- Closes a crop sprayer's tank by hand, with wet gloves on, and lets air in as the liquid leaves.
- Datum: the neck's rim, z up. The neck has an outside trapezoid thread, 108 x 5 mm and 2.5 mm deep, running 17 mm down.
- A foam gasket, 109 mm outside, 96 mm inside and 2.5 mm thick, lies on the rim and is to be squeezed by 0.8 mm.
- A bought breather screws into the cap's centre: G1/4 stud, 7 mm long, with a 27 mm head.
- A rubber tether, 2 mm thick with an 18.6 mm hole, is held under that head. The cap must turn freely in it.
- Crop chemicals, sun, and drops onto hard ground.
- Our moulds have no unscrewing cores. 3,000 a year.

Polypropylene resists the chemicals and survives drops. Sun makes the plain grade brittle, so it must be a black, UV-stabilised one. With no unscrewing core available, I mould the cap with a smooth bore and chase the neck's thread on a lathe. At 3,000 a year that is little work. A run-out groove under the roof lets the tool leave, and its sloping side ends the last turn blunt. The thread has 0.6 mm of radial play, so grit does not jam it.

The cap is 21 mm high and 114 mm across, with twelve lobes to 116 mm for the grip. About 2.3 mm of wall remains outside the thread, and 1.9 mm at the thinnest place, outside the run-out groove just under the roof. The roof starts at z = 1.7, which gives the gasket its squeeze.

In the centre an 18 mm boss rises 2.3 mm above the top face. The breather's head seats on the boss, so the 2 mm tether keeps 0.3 mm of play and turns freely. The boss is 8 mm deep, enough for the whole stud.

CAD program (FreeCAD, mm):

```python
"""Filler cap."""

import math
import FreeCAD as App
import Part
from FreeCAD import Vector

DRAFT = 1
RIB_DRAFT = 0.6
THREAD_FLANK, THREAD_BACKLASH, THREAD_RUN_OUT = 15, 0.6, 1.5  # trapezoid threads, each given as diameter, pitch, depth and radial play
RUN_OUT_FLANK = 40  # the run-out's side leans, so that the last turn ends blunt
NECK_D = 108
NECK_THREAD = (NECK_D, 5, 2.5, 0.6)
GASKET_T, GASKET_SQUEEZE, PLASTIC_WALL = 2.5, 0.8, 2.5
FILLER_D = 116
FILLER_H = 21
FILLER_LOBES = 12
FILLER_BOSS_D = 18
TETHER_W = 14
TETHER_T = 2
TETHER_EYE_D = 30
OUTLET_BOSS = 8
PIPE_THREAD = 13.16
Z = Vector(0, 0, 1)


def tan(degrees):
    return math.tan(math.radians(degrees))


def both_sides(half):
    """A whole outline from its half on the +y side."""
    return list(half) + [(x, -y) for x, y in reversed(half) if y]


def ring_of(points):
    return list(zip(points, points[1:] + points[:1]))


def inset(points, by):
    """The anticlockwise outline with every side moved inward."""
    normals = [Vector(a[1] - b[1], b[0] - a[0], 0).normalize() for a, b in ring_of(points)]
    moves = [(m + n) * (by / (1 + m.dot(n))) for m, n in zip(normals[-1:] + normals, normals)]
    return [(x + move.x, y + move.y) for (x, y), move in zip(points, moves)]


def drafted(points, start, end, draft):
    """An outline extruded from start to end along z, narrowing by the draft."""
    lean = abs(end - start) * tan(draft)
    first = [Vector(x, y, start) for x, y in points]
    last = [Vector(x, y, end) for x, y in inset(points, lean)]
    sides = [[a, b, d, c] for (a, b), (c, d) in zip(ring_of(first), ring_of(last))]
    faces = [Part.Face(Part.makePolygon(ring + ring[:1])) for ring in [first, last] + sides]
    return Part.Solid(Part.Shell(faces))


def peg(z, way, d, length, draft=0):
    at = Vector(0, 0, z)
    if draft:
        return Part.makeCone(d / 2, d / 2 - length * tan(draft), length, at, way)
    return Part.makeCylinder(d / 2, length, at, way)


def upright(profile):
    """The closed wire of a profile of (radius, height), on the XZ plane."""
    points = [Vector(r, 0, z) for r, z in profile]
    return Part.makePolygon(points + points[:1])


def turned(profile):
    """Revolves a profile of (radius, height) about the z axis."""
    return Part.Face(upright(profile)).revolve(Vector(0, 0, 0), Z, 360)


def groove_width(size, r):
    d, pitch, depth, play = size
    return (pitch + THREAD_BACKLASH) / 2 - (2 * r - d + depth) * tan(THREAD_FLANK)


def groove_level():
    """Where the thread's groove crosses +x. A neck and its cap share z = 0, and the cap stands with its loaded flanks 0.1 off."""
    return THREAD_BACKLASH / 2 - 0.1


def helix(size, radii, widths):
    """One turn of a right-hand trapezoid ridge about the z axis, which begins on +x."""
    section = upright(both_sides([(r, width / 2) for r, width in zip(radii, widths)]))
    path = Part.Wire(Part.makeHelix(size[1], size[1], radii[0]))
    return path.makePipeShell([section], True, True)


def cut_thread(shape, size, start, end):
    """Cuts the groove in whole turns back from its end."""
    d, pitch, depth, play = size
    radii = (d / 2 + play, d / 2 - depth)
    turn = helix(size, radii, [groove_width(size, r) for r in radii])
    turn = turn.rotated(Vector(0, 0, 0), Z, 360 * (end - groove_level()) / pitch)
    for k in range(math.ceil((end - start) / pitch)):
        shape = shape.cut(turn.translated(Vector(0, 0, end - (k + 1) * pitch)))
    return shape


def thread_relief(size, roof):
    """Diameter and lower level of the run-out under a cap's roof."""
    d, pitch, depth, play = size
    return d + 2 * play + 0.2, roof - THREAD_RUN_OUT * pitch


def cap_thread(shape, size, mouth, roof):
    """It is chased after moulding, in place of an unscrewing core"""
    d, end = thread_relief(size, roof)
    inside = size[0] / 2 - size[2] - 1
    shape = shape.cut(turned([(inside, end - (d / 2 - inside) * tan(RUN_OUT_FLANK)), (d / 2, end), (d / 2, roof), (inside, roof)]))
    return cut_thread(shape.removeSplitter(), size, mouth - size[1] / 2, (end + roof) / 2)


GASKET_ROOM = GASKET_T - GASKET_SQUEEZE
FILLER_TOP = GASKET_ROOM + PLASTIC_WALL + 1
VENT_SEAT = FILLER_TOP + TETHER_T + 0.3


def cap_bore(shape, size, mouth):
    """The moulded bore that a cap's thread is cut in, with its lead-in."""
    d, pitch, depth, play = size
    shape = shape.cut(peg(mouth, Z, d - 2 * (depth - play) + 0.2, GASKET_ROOM - mouth, RIB_DRAFT))
    return shape.cut(peg(mouth, Z, d + 2 * play + 0.2, depth + 0.5, 45))


def filler_cap_moulding():
    r, mouth = FILLER_D / 2 - 1, FILLER_TOP - FILLER_H
    cap = turned([(0, mouth), (r, mouth), (r - 0.4, FILLER_TOP - 2), (r - 2.4, FILLER_TOP), (0, FILLER_TOP)])
    lobe = drafted(both_sides([(FILLER_D / 2, 5), (r - 1.9, 10)]), mouth, FILLER_TOP - 3, DRAFT)
    cap = cap.multiFuse([lobe.rotated(Vector(0, 0, 0), Z, 360 * (k + 0.5) / FILLER_LOBES) for k in range(FILLER_LOBES)])
    cap = cap_bore(cap.removeSplitter(), NECK_THREAD, mouth)
    cap = cap.fuse(peg(VENT_SEAT, -Z, FILLER_BOSS_D, OUTLET_BOSS)).removeSplitter()

    # three panels sunk in the top, between the spokes
    depth = 1.2
    floor = Vector(0, 0, FILLER_TOP - depth)
    panels = Part.makeCylinder(r - 11, depth, floor).cut(Part.makeCylinder(TETHER_EYE_D / 2 + 4, depth, floor))
    panels = panels.rotated(Vector(0, 0, 0), Z, 30)  # the seams lie under a spoke
    width = TETHER_W + 4
    spoke = Part.makeBox(r, width, depth + 2, floor + Vector(0, -width / 2, -1))
    for angle in (-90, 30, 150):
        panels = panels.cut(spoke.rotated(Vector(0, 0, 0), Z, angle))
    for panel in panels.Solids:
        corners = [e for e in panel.Edges if e.BoundBox.ZLength > depth / 2]
        cap = cap.cut(panel.makeFillet(3, corners))
    return cap


cap = filler_cap_moulding()
cap = cap.cut(peg(VENT_SEAT, -Z, PIPE_THREAD, OUTLET_BOSS))
cap = cap_thread(cap, NECK_THREAD, FILLER_TOP - FILLER_H, GASKET_ROOM)

result = cap.removeSplitter()
Part.show(result)
```
